Each foot of a small walking robot carries a square drive in its toe, held above the sole by two of these pieces, one on each flank. From the drive's centre, the flanks lie 25 mm to the side, with M3 threads at ±16 mm in height and ±10 mm fore and aft. The sole plate's top is 38 mm below; M3 screws come up through it 27.5 mm to the side, at ±11 mm fore and aft. Together the pair passes up to 210 N of downward load and 18 Nm of twist about the foot's long axis. A toe cover leaves 35 mm to each side and 33 mm above. Four go into a robot, 600 a year.

With both neighbours flat and at right angles, a plain plate standing on its edge does the job. It is 60 mm high, 40 mm long and 5 mm thick. The sole's screws run into the middle of its lower edge and leave 1 mm of wall on either side of an M3, about the least I would accept.

The pair stands 55 mm apart between screw lines. The twist then pulls one plate up with 18 / 0.055 = 330 N and presses the other down; the weight only presses. Two screws share the pull at 165 N each, or 33 MPa.

The plate is milled from 7075, with threads 6.8 mm deep in the edge. The flank screws are countersunk, so nothing stands out toward the cover, which stays 5 mm away. The shape is symmetrical and fits left and right.

The model, in CadQuery:

```python
"""Toe upright. The origin is the drive's centre; x points down to the sole, y along the foot and z out through the flank."""

import cadquery as cq

ANKLE_HEIGHT = 46
WIDTH = 50  # across the flats
ACROSS = 16  # flank holes from the middle
ALONG = 10
SOLE = 4
PAD = 4
SOLE_TOP = SOLE + PAD - ANKLE_HEIGHT
PLATE = 5
SCREW = 3
SCREW_LENGTH = 10
CLEARANCE = 3.4
PITCH = 0.5
TAP_RUN_OUT = 1.6  # pitches of drilled hole under a blind thread


def make_toe_upright():
    plate = (
        cq.Workplane("XY", origin=(-22, 0, WIDTH / 2))
        .box(22 - SOLE_TOP, 40, PLATE, centered=(False, True, False))
        .edges("|Z and <X")
        .fillet(4)
        .faces(">Z")
        .workplane(origin=(0, 0, 0))
        .rarray(2 * ACROSS, 2 * ALONG, 2, 2)
        .cskHole(CLEARANCE, 2.24 * SCREW, 90)
    )

    run_out = TAP_RUN_OUT * PITCH
    thread = round(SCREW_LENGTH - SOLE + run_out, 1)
    sole_end = cq.Workplane("YZ", origin=(-SOLE_TOP, 0, WIDTH / 2 + PLATE / 2)).pushPoints([(11, 0), (-11, 0)])
    threads = sole_end.circle(SCREW / 2).extrude(-thread)
    drills = sole_end.circle((SCREW - PITCH) / 2).extrude(-(thread + run_out))
    return plate.cut(threads).cut(drills)


result = make_toe_upright()
```
